Each of a servo motor's two leads, 6 mm thick, passes through a screwed gland that must keep out dust and water jets; design the soft insert that seals it, 40,000 a year. In mm from the floor of its seat, outward along the lead, the seat is 3 deep and widens from 8.6 to 8.8. When tight, the gland nut surrounds the rest with a plain space 11 wide, then a cone that narrows from 8.8 at 5.5 to 7.2 at 7.2, where it ends in a flat face with a 6.5 hole. Pulls on the lead are taken elsewhere.

The insert has to seal twice, on the lead and in its seat, and the tightening nut should improve both. It is a plain NBR sleeve, pressed in a mould.

Its bore is 5.8 mm, so the 6 mm lead already stretches it. The foot is 9.1 mm across in a seat of 8.6, which seals before the nut is turned.

From there it widens slightly to 9.3 mm at a height of 5 mm, then tapers to a nose of 7.4 mm. The nut's cone meets this taper and drives the rubber inward onto the lead. At 7.5 mm the insert is 0.3 mm longer than the closed gland, so it is also squeezed endwise.

The widest ring serves as the mould's parting line: both halves draw away from it without an undercut.

The part in CadQuery (millimetres):

```python
"""Gland insert. Drawn free: the lead stretches it, and the seat and the nut's cone squeeze it"""

import cadquery as cq

INSERT_D, INSERT_BORE, INSERT_SEAT, INSERT_L, INSERT_NOSE = 8.6, 5.8, 3, 7.5, 7.6

INSERT_OUTSIDE = [(INSERT_D / 2 + 0.25, 0), (INSERT_D / 2 + 0.35, INSERT_SEAT + 2), (INSERT_NOSE / 2 - 0.1, INSERT_L)]

result = (
    cq.Workplane("XZ")
    .polyline([(INSERT_BORE / 2, 0), *INSERT_OUTSIDE, (INSERT_BORE / 2, INSERT_L)])
    .close()
    .revolve(360, (0, 0, 0), (0, 1, 0))
)
```
